This part holds a manipulator's through-wall unit on the operator's face of a cell wall (the datum, distances outward), by four M6 screws on a 180 mm circle from 45° and four M8 on 154 mm at 60, 120, 240 and 300°. It closes a wall sleeve that ends at the datum, with a 115 mm bore and eight M4 threads on 122.4 mm from 22.5°, and keeps in its bearing, whose 115 mm outer ring lies 2 mm deep; a 97 mm spacer turns inside. From 22 mm outward a ring turns, whose 6 mm peg at radius 62 reaches back to 18 mm and must stop 90° either side of the top under 120 Nm, while two blocks stand 8 mm out, beyond radius 68, with M5 threads at (±8, −80) and at radius 80, 9 mm each side of a 22° line; 80 a year, indoors.

The part is round apart from its holes and one groove, so I turn it from S235 and zinc-plate it. An 8 mm plate of 200 mm diameter takes the wall screws and puts the blocks' feet at the right height. A 2 mm spigot of 114.94 mm centres it in the sleeve and stops the bearing's outer ring. The 106 mm bore clears the turning spacer.

The 134 mm hub stays 1 mm inside the blocks and ends at 21.5 mm, half a millimetre short of the ring. A 6.2 mm groove in its face, 4.5 deep over half a turn, is the swing stop. 120 Nm at 62 mm is 1.9 kN on the peg, or about 92 MPa over the 6 × 3.5 mm that it engages.

The sleeve's M4 heads sit in counterbores at 12.5 mm, so they end at 16.5, under the groove's floor at 17. The blocks' screws are countersunk from behind, flush with the wall. Two jacking threads push the flange off.

The model, in build123d:

```python
"""Wall flange."""

import math
from build123d import *

FLANGE_D, FLANGE_T, FLANGE_HUB_T, FLANGE_BORE = 200, 8, 21.5, 106
COLLAR_D = 134
WALL_SCREW_R, INNER_SCREW_R, INNER_SCREW_ANGLES = 90, 77, (60, 120, 240, 300)
SLEEVE_SCREW_R, SLEEVE_SCREWS, SLEEVE_SCREW_SEAT = 61.2, 8, 12.5
TUBE_BEARING_D = 115
RING_SCREW_R = 62
LOCK_SCREWS = ((-8, -80), (8, -80))
SWING, SWING_PEG_D = 90, 6
BRAKE_ANGLE = 22
BRAKE_SCREWS = ((80, -9), (80, 9))
CLEAR = {3: 3.4, 4: 4.5, 5: 5.5, 6: 6.6, 8: 9}


def polar(r, angle, about=(0, 0)):
    return about[0] + r * math.cos(math.radians(angle)), about[1] + r * math.sin(math.radians(angle))


def facing(origin, normal):
    return Location(Plane(origin, z_dir=normal))


def section(*corners):
    """A half section (radius, height) to revolve about Z; a third number chamfers that corner."""
    points = []
    for k, corner in enumerate(corners):
        here = Vector(corner[:2])
        ends = (corners[k - 1], corners[(k + 1) % len(corners)])
        points += [here + (Vector(e[:2]) - here).normalized() * corner[2] for e in ends] if len(corner) > 2 else [here]
    return Plane.XZ * Face(Wire.make_polygon(points))


def hole(d, depth, sink=0, counterbore=None, point=False, above=0):
    """Cuts a hole down from each location: with a 90 degree sink of that diameter, a counterbore (d, depth) or a drill's point."""
    mouth = [(sink / 2, above), (sink / 2, 0), (d / 2, (d - sink) / 2)] if sink else [(d / 2, above)]
    if counterbore:
        mouth = [(counterbore[0] / 2, above), (counterbore[0] / 2, -counterbore[1]), (d / 2, -counterbore[1])]
    points = [(0, above), *dict.fromkeys(mouth), (d / 2, -depth), (0, -depth - 0.3 * d * point)]
    add(Solid.revolve(section(*points), 360, Axis.Z), mode=Mode.SUBTRACT)


def countersunk(size, depth, deeper=0):
    hole(CLEAR[size], depth, sink=2.24 * size + 0.1 + 2 * deeper)


SLEEVE_SCREW_SPOTS = [polar(SLEEVE_SCREW_R, (k + 0.5) * 360 / SLEEVE_SCREWS) for k in range(SLEEVE_SCREWS)]
BRAKE_SCREW_SPOTS = [polar(across, BRAKE_ANGLE + 90, polar(r, BRAKE_ANGLE)) for r, across in BRAKE_SCREWS]

hub, bore = COLLAR_D / 2, FLANGE_BORE / 2
with BuildPart() as part:
    revolve(section((bore, -2, 0.5), (TUBE_BEARING_D / 2 - 0.03, -2, 0.5), (TUBE_BEARING_D / 2 - 0.03, 0), (FLANGE_D / 2, 0, 0.5), (FLANGE_D / 2, FLANGE_T, 1.5),
                    (hub, FLANGE_T), (hub, 13), (hub - 1, 13), (hub - 1, 15.5), (hub, 15.5), (hub, FLANGE_HUB_T, 1), (bore, FLANGE_HUB_T, 0.5)), Axis.Z)
    with Locations((0, 0, FLANGE_T)):
        with PolarLocations(WALL_SCREW_R, 4, 45):
            hole(CLEAR[6], FLANGE_T)
        with Locations([polar(INNER_SCREW_R, a) for a in INNER_SCREW_ANGLES]):
            hole(CLEAR[8], FLANGE_T)
        with PolarLocations(INNER_SCREW_R, 2):  # jacking threads
            hole(6, FLANGE_T)
    with Locations([(*at, FLANGE_HUB_T) for at in SLEEVE_SCREW_SPOTS]):
        hole(CLEAR[4], FLANGE_HUB_T, counterbore=(7.4, FLANGE_HUB_T - SLEEVE_SCREW_SEAT))
    with Locations([facing((*at, 0), (0, 0, -1)) for at in (*LOCK_SCREWS, *BRAKE_SCREW_SPOTS)]):
        countersunk(5, FLANGE_T)
    with BuildSketch(Plane.XY.offset(FLANGE_HUB_T)):  # groove for the swing's stop peg
        SlotArc(Edge.make_three_point_arc(*(polar(RING_SCREW_R, 90 + a) for a in (-SWING, 0, SWING))), SWING_PEG_D + 0.2)
    extrude(amount=-4.5, mode=Mode.SUBTRACT)

result = part.part
```
